The stator of a six-pole servo motor is a 72 mm stack of identical sheets. Design the sheet; radii are from the motor's axis.

- It sits in an aluminium housing of 80 JS7 bore, which is heated to 170 °C to go over it and must then grip it.
- A 2.5 mm pin stands 1.2 mm into that bore and sets the stack's angle.
- The rotor is 42.8 mm across and needs 0.6 mm of running gap.
- The winding needs 18 equal slots. Each takes 56 wires of 0.71 mm and an insulating lining, and the wires enter from the bore a few at a time.
- The magnets give about 0.8 T in the gap over 50 degrees of each pole, at up to 300 Hz.
- The stack is welded along its rim, and the welds must not stand proud.
- 576,000 sheets a year.

At 576,000 a year this is a progressive-die stamping. I use 0.5 mm M400-50A, so 144 sheets make the stack.

The bore is 44 mm. Teeth are parallel, 3.8 mm wide. Each gathers flux from a 7.7 mm pitch, so it works at 0.8 x 7.7 / 3.8 = 1.6 T. Behind the slots about 5.3 mm of ring carries half a pole: 0.8 x 9.6 / 5.3 = 1.45 T. What remains is a slot 11 mm deep and about 70 mm² in area, for 22 mm² of copper with its enamel and lining. Its mouth is 2 mm wide, enough for the wires to pass.

The rim is 80.09 mm, for a shrink fit. Six shallow notches keep the weld beads below it, and a way 2.6 wide and 1.5 deep takes the pin. All of these lie behind teeth, where the iron is deepest.

CAD program (build123d, mm):

```python
"""Stator lamination."""

import math
from build123d import *

SHRINK_FIT = 0.09
BORE_D = 80
SLOTS = 18
SHEET_T = 0.5
STATOR_BORE, TOOTH_W, SLOT_MOUTH, SLOT_R = 44, 3.8, 2, 1
TIP_X, SLOT_X0, SLOT_X1 = 22.8, 23.5, 34.5  # tooth tip, slot's top and bottom from the axis
NOTCH_D, PIN_WAY = 3, (2.6, 1.5)  # stacking notches in the rim, and the way for the stator pin


def polar(radius, angle):
    return radius * math.cos(math.radians(angle)), radius * math.sin(math.radians(angle))


SLOT_PITCH = 360 / SLOTS
STATOR_D = BORE_D + SHRINK_FIT


def slot_half(x, inset=0):
    """Half the width of the slot on the x axis, between two parallel-sided teeth."""
    half = math.radians(SLOT_PITCH / 2)
    return x * math.tan(half) - (TOOTH_W / 2 + inset) / math.cos(half)


def slot_outline(start, inset):
    """The slot from x = start to its bottom, that far inside the iron."""
    end = SLOT_X1 - inset
    with BuildSketch() as slot:
        Polygon((start, -slot_half(start, inset)), (end, -slot_half(end, inset)), (end, slot_half(end, inset)), (start, slot_half(start, inset)), align=None)
        fillet(slot.vertices().group_by(Axis.X)[-1], SLOT_R - inset)
    return slot.sketch


SLOT_NECK = [(STATOR_BORE / 2 - 1, SLOT_MOUTH / 2), (TIP_X, SLOT_MOUTH / 2), (SLOT_X0, slot_half(SLOT_X0))]
NOTCHES = [polar(BORE_D / 2 + NOTCH_D / 6, SLOT_PITCH / 2 + 60 * k) for k in range(6)]

with BuildPart() as lamination:
    with BuildSketch():
        Circle(STATOR_D / 2)
        Circle(STATOR_BORE / 2, mode=Mode.SUBTRACT)
        with PolarLocations(0, SLOTS):
            add(slot_outline(SLOT_X0, 0), mode=Mode.SUBTRACT)
            Polygon(*[(x, -y) for x, y in SLOT_NECK], *SLOT_NECK[::-1], align=None, mode=Mode.SUBTRACT)
        with Locations(*NOTCHES):
            Circle(NOTCH_D / 2, mode=Mode.SUBTRACT)
        with Locations((0, BORE_D / 2)):
            Rectangle(PIN_WAY[0], 2 * PIN_WAY[1], mode=Mode.SUBTRACT)
    extrude(amount=SHEET_T)

result = lamination.part
```
